In the powered joints of an exoskeleton, a 3 mm steel rod brings the joint's angle up through a hollow motor shaft to an encoder chip. We need the small piece that fixes a magnet to the rod's end, on its centre line.

Heights are from the end of the motor shaft, positive toward the chip. The rod ends at +1.5 mm. The magnet is 6 mm across and 2.5 mm thick, and its outer face must lie at +4, 0.5 mm short of the encoder's board. The motor shaft is 10 mm across and turns at up to 3,500 rpm while the rod nearly stands still, so nothing may touch it. Its bore is 6 mm wide and free down to -2.5, where a bronze bush guides the rod. Around the magnet there is a clear space 17 mm across.

The piece must not disturb the magnet's field. It carries no load but its own weight and the magnet's, in a dry, covered space. Number: 40 a year.

What matters here is concentricity, without adding iron near the magnet to that of the rod. I turn the piece from 6061, which is not magnetic, and bore the rod's hole and the magnet's pocket on one axis.

The pocket is 6.05 mm wide and 2.5 mm deep, so the magnet sits flush with the top and rests on the rod's end. Round it the holder is 8 mm across, which leaves a wall just under 1 mm. Both magnet and rod are bonded, and the rod's 3.03 mm bore leaves room for the adhesive.

A plain disc above the spinning shaft would grip only 1 mm of rod. So a foot 5.2 mm across reaches down into the shaft's 6 mm bore and brings the grip to 3.5 mm. It runs with 0.4 mm of air all round and ends 0.5 mm above the bush. The wider head keeps the same 0.5 mm from the shaft's end. The whole piece is 6 mm long.

CAD program (OpenSCAD, mm):

```openscad
// Magnet holder. Z = 0 is its top, 4 mm above the end of the motor shaft; Z points to the chip.

$fn = 96;

ROD_SEAT = 3.03;
ROD_BUSH_D = 6;
MAGNET_H = 2.5;
MAGNET_SEAT = 6.05;
HOLDER_D = 8;
HOLDER_L = 6;
EDGE = 0.2;
eps = 0.01;

module drill(d, depth) {
    translate([0, 0, -depth])
        cylinder(d = d, h = depth + eps);
}

module holder_body() {
    neck_r = (ROD_BUSH_D - 0.8) / 2;
    head_r = HOLDER_D / 2;
    head_z = -MAGNET_H - 1;

    rotate_extrude()
        polygon([
            [0, -HOLDER_L],
            [neck_r - EDGE, -HOLDER_L],
            [neck_r, -HOLDER_L + EDGE],
            [neck_r, head_z],
            [head_r - EDGE, head_z],
            [head_r, head_z + EDGE],
            [head_r, -EDGE],
            [head_r - EDGE, 0],
            [0, 0]
        ]);
}

module holder() {
    difference() {
        holder_body();
        drill(ROD_SEAT, HOLDER_L + eps);
        drill(MAGNET_SEAT, MAGNET_H);
    }
}

holder();
```
